A sheet-steel connector box has an open side that is closed by a removable cover. Please design what the cover screws into.

Datum: the box's inner rear lower corner.
- Box: 2 mm steel, inside 90 deep and 164 high, inner corners R2 at the rear. The front is open and bolts to a casting, over 3 mm foam that is squeezed to 2 mm. Your part's front edge must lie flush with the box's, to close on that foam.
- Cover: 2 mm plate that rests on the box's edge. Four M4 × 8 button screws, at 6 and 84 mm from the rear and 6 and 158 mm up.
- Seal: 3 mm closed-cell foam between cover and your part, to be squeezed to 2 mm.

Once a year someone reaches in to change two AA-size cells, so leave as large an opening as you can. Load is the screws' clamping only. Dust and spatter outside. Two per robot, 600 a year.

The box's 2 mm edge gives no room for threads or foam, so an inner rim is needed. A flat ring does that without folds. I laser cut it from 3 mm DC01, the same kind of steel as a folded box, so it welds in easily and is coated with it.

The outside is 90 × 164 to fill the box. The rim is 12 mm wide, which puts each screw in its middle and gives the foam a full seat. That leaves an opening of 66 × 140 with R8 corners, enough for fingers and a cell.

The M4 threads are tapped straight into the plate: 3 mm is a little over four turns, enough for a cover. The frame is welded 2 mm below the box's edge. The cover then stops on the edge with the foam at two thirds of its thickness. Tighten the screws only until it does: they pull 6 mm inside the edge, with nothing but foam under the cover, and the front has no edge, so more force bends the cover in and crushes the foam. An M4 × 8 passes 2 + 2 + 3 = 7 mm and engages fully.

CAD program (FreeCAD, mm):

```python
"""Hatch frame. Welded in so deep that the cover, on the box's edge, leaves the foam two thirds of its thickness.

The box's inner rear lower corner is at x = -238, y = 17; x runs to the front and y up.
"""

import FreeCAD as App
import Part
from FreeCAD import Vector


def grid(wide, high, centre=(0, 0)):
    return [(centre[0] + u * wide / 2, centre[1] + v * high / 2) for u, v in ((-1, -1), (1, -1), (1, 1), (-1, 1))]


BACK_X = -146
BACK_Z = (15, 183)
BOX_DEPTH, BOX_T, BOX_R = 94, 2, 2
BOX_X = BACK_X - BOX_DEPTH
BOX_RIM = BACK_X - 2
HATCH_T = 3
HATCH_RIM = 12
HATCH_SCREWS = grid(78, 152, (BOX_X + 47, sum(BACK_Z) / 2))


def between(u, v):
    """A plate from u[0] to u[1] and v[0] to v[1]."""
    return Part.makeBox(u[1] - u[0], v[1] - v[0], HATCH_T, Vector(u[0], v[0], 0))


def upright(solid):
    return [e for e in solid.Edges if e.BoundBox.ZLength > HATCH_T / 2]


low, high = BACK_Z[0] + BOX_T, BACK_Z[1] - BOX_T
rear, corner = BOX_X + BOX_T, BOX_R

frame = between((rear, BOX_RIM), (low, high))
frame = frame.makeFillet(corner, [e for e in upright(frame) if e.CenterOfMass.x < rear + 1])

window = between((rear + HATCH_RIM, BOX_RIM - HATCH_RIM), (low + HATCH_RIM, high - HATCH_RIM))
window = window.makeFillet(8, upright(window))

holes = [Part.makeCylinder(4 / 2, HATCH_T, Vector(x, y, 0)) for x, y in HATCH_SCREWS]

result = frame.cut([window] + holes)
Part.show(result)
```
